Please design the backbone of a small crawling toy bug; every other part of the body fixes to it. Measure from the motor's output axis, rearward positive.

- Below: a gear motor 18.8 mm wide, on a foam pad 20 wide × 30 long centred at 12.5. A tail block, 20 wide × 10 long, is centred at 83. It takes two countersunk 2 × 12 wood screws from above, 10 apart across the body, with 4 mm heads.
- Above: a head block 18 wide, from −16 to 8. A cell holder sits on another 20 × 30 pad centred at 59.5, and its underside runs 1 mm above you, over the screws.
- Round it: a 2.5 mm cable tie at 20.5.

Stay between −16 and 91, and within 27 either side of the centreline, where the legs swing. A hand pressing on a cell bends you with up to 0.83 N·m at 44.5. Dry indoor use. Children assemble it. We need 50,000 a year.

The job is a flat strip that takes pads, glue and two screws, so I saw it from 4 mm plywood. Solid pine could split along the grain at the screws, which sit only 5 mm from the rear end; crossed plies resist that.

It is 20 mm wide to match both foam pads and the tail block. It runs from −12 to 88, 100 mm in all. The rear end is then flush with the tail block, and 20 mm of the head block rests on the front.

Bending is modest: 830 N·mm over 20 × 4²/6 = 53 mm³ gives 16 MPa, which plywood carries if its face grain runs along the strip. Cut the other way, thin three-ply bears only about 10 MPa and could snap, so the drawing must state the grain, as the heading of the program below does.

The two holes are 2.2 mm, clear of the 2 mm screws. Their 90° countersinks open to 4.4 mm, so the 4 mm heads sit 0.2 mm below the surface and clear the cell holder above. Everything else is a straight saw cut.

Raw sawn plywood leaves splinters in children's fingers, so every outer edge is sanded to a radius of about 0.3 mm before the strip is packed. The foam pads still find 19.4 mm of flat width.

The part in CadQuery (millimetres):

```python
"""Spine, of plywood with its face grain along y. The origin is the middle of its underside, 38 mm behind the motor's output axis; y points rearward, z up."""

import cadquery as cq

SPINE_L, SPINE_W, SPINE_T, SPINE_FRONT = 100, 20, 4, -12
EDGE_R = 0.3  # sanded, against splinters
BLOCK_T = 10
SCREW_PITCH = 10
SCREW_CLEAR_D = 2.2
SCREW_SINK_D = 4.4
SPINE_Y = SPINE_FRONT + SPINE_L / 2
AXLE_Y = SPINE_FRONT + SPINE_L - BLOCK_T / 2

result = (
    cq.Workplane("XY")
    .box(SPINE_W, SPINE_L, SPINE_T, centered=(True, True, False))
    .edges()
    .fillet(EDGE_R)
    .faces(">Z")
    .workplane(origin=(0, AXLE_Y - SPINE_Y, SPINE_T))
    .rarray(SCREW_PITCH, 1, 2, 1)
    .cskHole(SCREW_CLEAR_D, SCREW_SINK_D, 90)
)
```
